- This panel closes one side of a fixed pod under a drone's fuselage and continues the fuselage's outer shape. It comes off for access.
- Datum: mid-length of the pod, on the fuselage's centre plane, at the height of the flat belly.
- Outer shape: a vertical side 105 mm from the centre plane, running into the belly through a 50 mm radius.
- The keel sheet already covers the lowest 24° of that radius.
- Screw seats lie 104.4 mm out and 66 mm up, at 100 and 290 mm on either side of the middle. They take M3.
- Moving doors border the panel 77 mm up and 298 mm fore and aft of the middle. It mustn't touch them.
- Load: air flow at 25 m/s and handling. Outdoors, in sun.
- 48 a year.

Only air and hands load this panel, so thin sheet does: 0.6 mm 5052-H32, which takes up exactly the step between the screw seats and the outer shape. The curve is single, so a flat laser-cut blank with one rolled edge is enough.

From the top the section runs straight for 26 mm, then turns 65° at 49.4 mm inside radius. With the keel's 24° that leaves 1° of the corner open, a gap of about 0.9 mm, so the panel can be taken off without disturbing the keel. The rolled edge also stiffens the sheet along its free side. The top edge stands 76 mm up and the panel is 594 mm long, which leaves 1 mm to the doors all round. Four 3.4 mm holes take the M3 screws. The cut edges are broken before painting, because hands hold them whenever the panel is off.

The model, in FreeCAD:

```python
"""Pod side. X points out from the centre plane, Y along the pod and Z up; the origin lies 228 mm below the brief's datum, so the flat belly is at z = 228."""

import math
import FreeCAD as App
import Part
from FreeCAD import Vector

HALF = 105
BELLY = 228
CORNER = 50
PANEL = 0.6
KEEL_ANGLE = 24
POD_FRONT = -262
POD_REAR = 332
POD_FRAME = 14
POD_SIDE_TOP = 304
POD = POD_REAR - POD_FRONT
POD_SCREW_Z, POD_SCREWS = 294, (100, POD / 2 - POD_FRAME / 2)
X = Vector(1, 0, 0)
Y = Vector(0, 1, 0)
SIDES = (1, -1)


def sin(a):
    return math.sin(math.radians(a))


def cos(a):
    return math.cos(math.radians(a))


def holes(shape, places, along, d, depth):
    return shape.cut([Part.makeCylinder(d / 2, depth, Vector(*at), along) for at in places])


def side_strip(top, y):
    """The section of a door or pod side, from its upper edge down round the corner to the keel."""
    angle = 89 - KEEL_ANGLE

    def spot(r, a):
        return Vector(HALF - CORNER + r * cos(a), y, BELLY + CORNER - r * sin(a))

    outer, inner = CORNER, CORNER - PANEL
    top_outer = Vector(HALF, y, top)
    top_inner = Vector(HALF - PANEL, y, top)
    return Part.Face(Part.Wire([
        Part.LineSegment(top_outer, spot(outer, 0)).toShape(),
        Part.Arc(spot(outer, 0), spot(outer, angle / 2), spot(outer, angle)).toShape(),
        Part.LineSegment(spot(outer, angle), spot(inner, angle)).toShape(),
        Part.Arc(spot(inner, angle), spot(inner, angle / 2), spot(inner, 0)).toShape(),
        Part.LineSegment(spot(inner, 0), top_inner).toShape(),
        Part.LineSegment(top_inner, top_outer).toShape(),
    ]))


side = side_strip(POD_SIDE_TOP, -POD / 2).extrude(Y * POD)
side = holes(side, [(HALF - 1, s * y, POD_SCREW_Z) for y in POD_SCREWS for s in SIDES], X, 3.4, 2)

result = side
Part.show(result)
```
